- Gear case of a side brush drive in a robot vacuum. It holds the motor, one gear pin and the upper end of the output shaft.
- Datum: the motor's shaft, x along the train, z from the motor's face down toward the lid, as the drive stands in the robot.
- Motor: boss 6.4 mm across and 1.7 mm high, M2.5 threads at y = ±8.5.
- First wheel at x = 19.5: 33.7 mm over its teeth, z = 2.7 to 5.7, turning on a fixed 2 mm pin, 12 mm long, that ends at z = 12.4.
- Output gear at x = 39: 33.7 mm over its teeth, z = 6.3 to 10.3, with a 2.6 mm stub from z = 3.3 to 6.3, all in acetal.
- Lid: closes the case at z = 11, with 2.4 mm holes at (-10.8, 0), (29, 20.6) and (29, -20.6) for 2.2 mm thread-forming screws that enter 6 mm. A blind hole in it at (19.5, 0), 2.05 mm across and 1.45 mm deep, holds the pin's far end.
- Load: 0.12 N m at the output when jammed.
- Greased inside, dusty outside.
- 200,000 a year.

The case is a cup, open toward the lid, with the motor screwed to its 2 mm back. Its 1.7 mm wall wraps both wheels with about 1 mm of air. One cup sets the centres of the motor, the gear pin and the output's upper bearing in a single moulding.

The tight spot is the output's upper bearing. The first wheel's teeth reach x = 36.3 and pass right beside it. A boss of 4.5 mm leaves 0.4 mm to the teeth and still has 0.85 mm of wall round its 2.8 mm bore. The load there is light: 0.12 N m at a 16.5 mm pitch radius is 7.3 N at the teeth.

The gear pin is pressed into a 1.97 mm seat and stops on a shoulder 0.4 mm thick, which sets its depth. The shoulder won't hold against a heavy press: π × 2 × 0.4 = 2.5 mm² of PA6 at about 40 MPa shears at 100 N. So the press needs a stop of its own, with the pin's end at z = 12.4.

The screw boss at the nose stands inside the wall, which saves a lug outside. PA6 is tough enough for press fits and formed threads, and the stub can run in it directly.

CAD program (CadQuery, mm):

```python
"""Brush case."""

from math import acos, cos, degrees, radians, sin
import cadquery as cq

DRAFT = 0.6
WALL = 2.0
PLAY = 0.2  # between moulded faces that run
LEAD_IN = 0.3  # at the mouths of seats and screw holes
SMALL_PILOT = 1.75
SMALL_BOSS = 5.2
PIN_SEAT = 1.97
PIN_FOOT = 0.4
BRUSH_TRAIN = [(0.5, 12, 66), (0.5, 12, 66)]
LEVELS = [(2.7, 5.7), (6.3, 10.3), (11, 16.5)]
CASE_WALL = 1.7
CASE_DEPTH = 11
MOTOR_SCREW_Y = 8.5
MOTOR_BOSS_D = 6.4


def stations(train):
    """Each shaft's distance from the motor."""
    return [sum(m * (a + b) / 2 for m, a, b in train[:k]) for k in range(len(train) + 1)]


BRUSH_AT = stations(BRUSH_TRAIN)
BRUSH_ROOM = [(0, 12.8), (BRUSH_AT[1], 17.8), (BRUSH_AT[2], 17.8)]
BRUSH_EARS = [(-10.8, 0), (29, 20.6), (29, -20.6)]
BRUSH_BOSS_D = 4.5  # the shaft's upper bearing: slim, for the first wheel's teeth pass beside it


def polar(r, angle, x=0.0, y=0.0):
    return x + r * cos(radians(angle)), y + r * sin(radians(angle))


def at(z):
    return cq.Workplane("XY", origin=(0, 0, z))


def belt(z, circles, more=0.0):
    """The outline that wraps three circles (x, radius) standing in a row, the last two of one size."""
    (xa, ra), (xb, rb), (xc, rc) = [(x, r + more) for x, r in circles]
    turn = degrees(acos((ra - rb) / (xb - xa)))
    middle = (turn + 90) / 2
    start = polar(ra, -turn, xa)
    return (
        at(z)
        .moveTo(*start)
        .lineTo(*polar(rb, -turn, xb))
        .threePointArc(polar(rb, -middle, xb), (xb, -rb))
        .lineTo(xc, -rc)
        .threePointArc((xc + rc, 0), (xc, rc))
        .lineTo(xb, rb)
        .threePointArc(polar(rb, middle, xb), polar(rb, turn, xb))
        .lineTo(*polar(ra, turn, xa))
        .threePointArc((xa - ra, 0), start)
        .close()
    )


def discs(d, points, start, end, draft=0):
    """Round solids that have diameter d at start and narrow toward end."""
    return at(start).pushPoints(points).circle(d / 2).extrude(end - start, taper=draft)


def lead_ins(d, points, mouth):
    r, depth = d / 2 + LEAD_IN, LEAD_IN + 0.1
    cone = cq.Solid.makeCone(r, r - depth, depth, cq.Vector(0, 0, 0), cq.Vector(0, 0, -1))
    return at(mouth).pushPoints(points).eachpoint(lambda loc: cone.moved(loc), True)


# A cup with the motor on its back and lid screws at the ears
case = belt(CASE_DEPTH, BRUSH_ROOM, CASE_WALL).extrude(-CASE_DEPTH, taper=DRAFT)
case = case.union(discs(SMALL_BOSS, BRUSH_EARS[1:], CASE_DEPTH, 0, DRAFT))

# the nose's screw stands inside
nose = (
    at(CASE_DEPTH)
    .center(BRUSH_EARS[0][0] - 3.6, 0)
    .slot2D(12, SMALL_BOSS)
    .extrude(WALL - CASE_DEPTH, taper=-DRAFT)
)
room = belt(CASE_DEPTH, BRUSH_ROOM).extrude(WALL - CASE_DEPTH, taper=DRAFT).cut(nose)
case = case.cut(room)

# The gear's pin
pin, seat = [(BRUSH_AT[1], 0)], LEVELS[0][0]
case = (
    case.union(discs(4.8, pin, WALL, seat - PLAY, DRAFT))
    .cut(discs(PIN_SEAT, pin, PIN_FOOT, CASE_DEPTH))
    .cut(discs(1.2, pin, 0, CASE_DEPTH))
    .cut(lead_ins(PIN_SEAT, pin, seat - PLAY))
)

# Cored holes for thread-forming screws
case = case.cut(discs(SMALL_PILOT, BRUSH_EARS, CASE_DEPTH, 1.5, DRAFT))
case = case.cut(lead_ins(SMALL_PILOT, BRUSH_EARS, CASE_DEPTH))

# The motor's boss and screws
case = case.cut(discs(MOTOR_BOSS_D + 0.1, [(0, 0)], 0, WALL))
case = case.cut(discs(2.8, [(0, MOTOR_SCREW_Y), (0, -MOTOR_SCREW_Y)], 0, WALL))

# The shaft's upper bearing
shaft, bearing_top = [(BRUSH_AT[2], 0)], LEVELS[1][0] - PLAY
case = (
    case.union(discs(BRUSH_BOSS_D, shaft, WALL, bearing_top, DRAFT))
    .cut(discs(2.6 + PLAY, shaft, WALL + 0.8, CASE_DEPTH))
    .cut(lead_ins(2.6 + PLAY, shaft, bearing_top))
)

result = case
```
